Design the plate that closes one flat side of a telescope's eight-sided mirror box, where a pivot pad comes through. Take the pivot's axis as centre and the outer faces of the two frame bars as the plane the plate lies on.

The steel bars are 25 mm high and run across at 67.5 mm either side of centre, so the box is 160 mm deep. The pad, also steel, has a 110 mm body that passes through the plate and a 140 mm flange that sits on its outside. Left and right, sheets at 45° begin where their inner faces cross the bars' plane, 226.6 mm apart.

The pad brings in up to 40 N m about its axis and 250 N of weight. The plate should stiffen the frame against racking. Outdoor shed, dew and dust. Two per telescope, twelve a year.

This is a flat shear panel, so I laser-cut it from 1.5 mm steel sheet and weld it to the bars and the pad. All are steel, and a welded panel stops the frame from racking without any slip at screws.

The load is small for the sheet: 40 N m round the hole's edge gives 40,000/(2π × 55.6² × 1.5) = 1.4 MPa of shear.

It measures 226.4 × 160 mm. The width leaves 0.1 mm at each side, so its square-cut edges don't foul the 45° sheets. The hole is 111.2 mm, 0.6 mm clear of the pad's body all round, which lets the pad slide along the bars into line before welding; the 140 mm flange covers the gap. Across the bars it can't shift, as they stand 110 mm apart and touch its body, so that direction is put right when the pad's bore is finished after welding. Edges are broken by 0.3 mm for hands and paint.

The model, in build123d:

```python
"""Side plate."""

import math
from build123d import *

def tan(angle):
    return math.tan(math.radians(angle))


BOX_FLAT = 275
BOX_HALF = 80
SKIN_T = 1.5
BAR = 25
EDGE_BREAK = 0.3  # on all cut edges, brushed by hand


def break_edges(edges, size):
    """The size is 0 on a blank as the laser leaves it."""
    if size:
        chamfer(edges, size)


SKIN_SHORT = SKIN_T * tan(22.5) + 0.1
PAD_SPIGOT = 2 * (BOX_HALF - BAR)
edge_break = EDGE_BREAK

with BuildPart() as plate:
    with BuildSketch():
        Rectangle(2 * (BOX_FLAT * tan(22.5) - SKIN_SHORT), 2 * BOX_HALF)
        Circle(PAD_SPIGOT / 2 + 0.6, mode=Mode.SUBTRACT)
    extrude(amount=SKIN_T)
    break_edges(plate.edges().filter_by(Plane.XY), edge_break)

result = plate.part
```
